Please design the brace that helps keep the corners of a rack's deck square when trucks nudge it. There is one at each corner, 40,000 a year.

Use as datum the point where the inner faces of the two rails would meet, at deck height. The faces run from there at 90 degrees, and the brace is welded to both. Both are flat from 6 mm below the deck down. Each has a 12 mm air hole centred 37 mm from the datum and 18 mm below the deck, which must stay open.

A 70 mm upright tube is centred 15 mm behind both faces, so it bulges into the corner. Leave a gap to it, since zinc and rain have to run off there. The nearest cross bar is 155 mm away along one rail. Nothing may stand above the deck.

Between the start of the flat wall, 6 mm down, and the top of the air holes, 12 mm down, there is a 6 mm band. A flat plate 4 mm thick fits it with 2 mm to spare, so the brace is a triangle of S235 blanked from strip.

The legs are 100 mm long before the corners are rounded, which keeps well clear of the cross bar. The tip is clipped 30 mm along each leg. That leaves about 7 mm between the cut edge and the upright tube, so zinc and rain can run through and the tube's own welds stay clear.

Each leg keeps about 64 mm of straight edge for its weld. All four corners are rounded to 2 mm, which suits the blanking tool, and the blanks are tumbled to take off the burrs. The plate is galvanized with the welded deck. No sway force is set, so the joint is to be proved by a push test.

CAD program (OpenSCAD, mm):

```openscad
// Gusset. Its legs lie on x and y; the clipped tip clears the upright tube and lets the zinc run off.
//
// The origin is at the underside, 10 mm straight below the datum at deck height; z points up.

$fn = 96;

gusset_leg = 100;
gusset_clip = 30;
gusset_r = 2;
gusset_t = 4;
gusset_outline = [[gusset_clip, 0], [gusset_leg, 0], [0, gusset_leg], [0, gusset_clip]];

module gusset() {
    linear_extrude(height = gusset_t)
        offset(r = gusset_r)
            offset(delta = -gusset_r)
                polygon(gusset_outline);
}

gusset();
```
